- Backs up the push-button latch in the lid of a pool robot: holds the spring, guides the latch and ends its travel.
- Datum: z up from the floor, y along the robot, button at the -y end.
- Spring: 7 mm across, on the axis z = 106, bearing at y = -176; 7 N at rest, 10 N pressed.
- The latch's guide pin, up to 3.9 mm across here, runs through on the same axis.
- Two stops on the latch, at x = ±16.5 to ±18.5 and z = 101 to 111, strike the face y = -176 when pressed. Allow 50 N from a thumb.
- Fixing: two lid bosses, 7.2 mm across, faces down at z = 138, at (±11, -165), for 3.5 mm screws from below.
- Fitted after latch and spring.
- Pool water; 20,000 a year.

The push arrives 32 mm below the fixing face, so the part is an angle bracket: a 2.5 mm flange under the two bosses and a wall that hangs from it down to z = 99.

A 50 N thumb bends the wall with 50 x 29.5 = 1,480 N mm at the flange. The wall is 39 mm wide and about 3 mm thick there, so alone it would see some 25 MPa, more than I like in ABS for a stop that is hit at every opening. Two gussets run down behind the wall exactly where the latch's stops land, and take the blow straight to the flange.

A 4.3 mm hole guides the 3.9 mm pin with room for moulding spread. The bracket is injection moulded, parted at its top face, with one pin for the guide hole.

CAD program (FreeCAD, mm):

```python
"""Spring seat."""

import math
import FreeCAD as App
import Part
from FreeCAD import Vector

WALL = 2.5
RIB_DRAFT = 0.6
CLEAR = {2.9: 3.2, 3.5: 3.8, 4.2: 4.5}
LATCH_Z = 106
SEAT_Y, SEAT_TOP, SEAT_SCREW = -176, 138, (11, -165)


def tan(angle):
    return math.tan(math.radians(angle))


def outline(x0, x1, y0, y1, z, r=0):
    """A rectangle at height z, with corners of radius r."""
    if not r:
        return Part.makePolygon([Vector(x0, y0, z), Vector(x1, y0, z), Vector(x1, y1, z), Vector(x0, y1, z), Vector(x0, y0, z)])
    up = Vector(0, 0, 1)
    return Part.Wire([
        Part.makeLine(Vector(x0 + r, y0, z), Vector(x1 - r, y0, z)),
        Part.makeCircle(r, Vector(x1 - r, y0 + r, z), up, 270, 360),
        Part.makeLine(Vector(x1, y0 + r, z), Vector(x1, y1 - r, z)),
        Part.makeCircle(r, Vector(x1 - r, y1 - r, z), up, 0, 90),
        Part.makeLine(Vector(x1 - r, y1, z), Vector(x0 + r, y1, z)),
        Part.makeCircle(r, Vector(x0 + r, y1 - r, z), up, 90, 180),
        Part.makeLine(Vector(x0, y1 - r, z), Vector(x0, y0 + r, z)),
        Part.makeCircle(r, Vector(x0 + r, y0 + r, z), up, 180, 270),
    ])


def block(x0, x1, y0, y1, tip, root, draft=RIB_DRAFT, r=0):
    """A rib, pad or pocket of this size at its tip, which grows by its draft toward root."""
    grow = abs(tip - root) * tan(draft)
    x0, x1 = sorted((x0, x1))
    small = outline(x0, x1, y0, y1, tip, r)
    large = outline(x0 - grow, x1 + grow, y0 - grow, y1 + grow, root, r + grow if r else 0)
    return Part.makeLoft([small, large], True, True)


seat = block(-21, 21, SEAT_Y - 0.5, SEAT_SCREW[1] + 6, SEAT_TOP - WALL, SEAT_TOP, r=1)
seat = seat.fuse(block(-19.5, 19.5, SEAT_Y + 0.1, SEAT_Y + WALL - 0.2, LATCH_Z - 7, SEAT_TOP))

points = [(SEAT_Y + 1, SEAT_TOP), (SEAT_SCREW[1] + 5, SEAT_TOP), (SEAT_SCREW[1] + 5, SEAT_TOP - WALL), (SEAT_Y + 4, LATCH_Z - 5), (SEAT_Y + 1, LATCH_Z - 5)]
profile = Part.makePolygon([Vector(-20, y, z) for y, z in points + points[:1]])
gusset = Part.Face(profile).extrude(Vector(40, 0, 0))
for way in (-1, 1):
    seat = seat.fuse(gusset.common(block(way * 16.8, way * 18.2, SEAT_Y, 0, LATCH_Z - 6, SEAT_TOP)))
seat = seat.removeSplitter()

for x in (-SEAT_SCREW[0], SEAT_SCREW[0]):
    seat = seat.cut(Part.makeCylinder(CLEAR[3.5] / 2, WALL, Vector(x, SEAT_SCREW[1], SEAT_TOP - WALL)))
seat_bore = Part.makeCylinder(4.3 / 2, 5, Vector(0, SEAT_Y + 4, LATCH_Z), Vector(0, -1, 0))
seat = seat.cut(seat_bore)

result = seat.removeSplitter()
Part.show(result)
```
